Design the cover of a six-sided electrical cabinet that stands in the middle of a motion platform's base. Heights are from the base disc, distances from the cabinet's centre. The walls' outer faces lie alternately 255 and 299 mm out and end at 166 mm. From there a lip on each wall slopes inward and upward at 29 degrees, with an M4 thread at the middle of each side, 14 mm up the slope; star knobs screw into these. Inside, a rack 330 mm wide stands 80 mm behind the centre and reaches 180 mm, and leads need another 20 mm above it. The cabinet holds 230 V mains, and a 4 mm2 earth lead with an M4 ring terminal is there for the cover. The cover carries no load but comes off for service, by hand. Dry, dusty workshop; 20 a year.

The rack stands 14 mm higher than the walls, so a flat cover at wall height would not close. The lips already slope at 29 degrees, and the lid continues that slope: six facets rise to a flat crown.

The facets run 80 mm inward, which lifts the crown's underside by 80 x tan 29 = 44 mm, to 210 mm. Over the rack's outer corner, which lies just under a facet, about 26 mm is left for leads.

It is one piece of 1.5 mm DC01, laser-cut and folded six times, then powder coated. Neighbouring facets are cut with 0.6 mm taken off their width, so they fold up without touching and the seams stay open and unwelded.

Each facet has a 6 mm hole for its M4 knob. The 1 mm of play all round takes up the errors of six separate bends. The crown also has a 40 mm hole in its middle, for a blanking grommet.

With paint under the knobs they can't be relied on to earth the lid, and a loose live wire could put 230 V on it. So before the coat an M4 x 10 stud is welded to the crown's underside, at x = 160, y = 60 in the model, and its thread and seat are masked. The earth lead is screwed on there, with enough slack to lift the lid and reach the nut.

The model, in CadQuery:

```python
"""Lower lid."""

import math
import cadquery as cq

SHEET, BEND_R, SEAM = 1.5, 1.5, 0.15
HEX_LONG = 255
HEX_SHORT = 299
LID_INSET = 80
LID_SLOPE = 29
LID_HOLE = 40
KNOB_INSET = 14
EARTH_STUD = (4, 10, 5.5, 0.8)  # thread and length; its flange's diameter and thickness
EARTH_STUD_AT = (160, 60)
DUCT_BEARINGS = (60, 180, 300)


def polar(bearing, r, t=0.0):
    """The point r out along a bearing and t to its left."""
    a = math.radians(bearing)
    return (r * math.cos(a) - t * math.sin(a), r * math.sin(a) + t * math.cos(a))


def setback(angle, radius=BEND_R + SHEET):
    return radius * math.tan(math.radians(abs(angle) / 2))


def strip(width, length, tip):
    """A flange's leaf: from the bend at y = 0 out to length, tapering to tip."""
    points = [(-width / 2, 0), (width / 2, 0), (tip / 2, length), (-tip / 2, length)]
    return cq.Workplane("XY").polyline(points).close()


def apothem(bearing, inset=0):
    return (HEX_SHORT if bearing in DUCT_BEARINGS else HEX_LONG) - inset


def side_len(bearing, inset=0):
    """Of the six-sided cabinet's wall that faces this way."""
    return 2 * (2 * apothem((bearing + 60) % 360, inset) - apothem(bearing, inset)) / math.sqrt(3)


def hexagon(inset):
    return [polar(a, apothem(a, inset), side_len(a, inset) / 2) for a in range(0, 360, 60)]


WALL_BEARINGS = range(0, 360, 60)


def lower_lid_sheet():
    """A flat crown with six facets; z = 0 is under the crown."""
    back = setback(LID_SLOPE, BEND_R)
    length = LID_INSET / math.cos(math.radians(LID_SLOPE)) - back
    lid = (
        cq.Workplane("XY")
        .polyline(hexagon(LID_INSET + back))
        .close()
        .circle(LID_HOLE / 2)
        .extrude(SHEET)
    )
    for a in WALL_BEARINGS:
        bend = (
            cq.Workplane("XZ")
            .moveTo(0, SHEET / 2)
            .rect(side_len(a, LID_INSET) - 2 * SHEET, SHEET)
            .revolve(LID_SLOPE, (0, -BEND_R, 0), (-1, -BEND_R, 0))
        )
        facet = (
            strip(side_len(a, LID_INSET) - 4 * SEAM, length, side_len(a) - 4 * SEAM)
            .moveTo(0, length - KNOB_INSET)
            .circle(3)
            .extrude(SHEET)
            .rotate((0, 0, -BEND_R), (1, 0, -BEND_R), -LID_SLOPE)
        )
        x, y = polar(a, apothem(a, LID_INSET + back))
        flange = bend.union(facet).rotate((0, 0, 0), (0, 0, 1), a - 90).translate((x, y, 0))
        lid = lid.union(flange)
    return lid


stud_d, stud_len, flange_d, flange_t = EARTH_STUD

# welded under the crown before the coat; thread and seat are masked
stud = (
    cq.Workplane("XY")
    .pushPoints([EARTH_STUD_AT])
    .circle(flange_d / 2)
    .extrude(-flange_t)
    .union(cq.Workplane("XY").pushPoints([EARTH_STUD_AT]).circle(stud_d / 2).extrude(-stud_len))
)

result = lower_lid_sheet().union(stud)
```
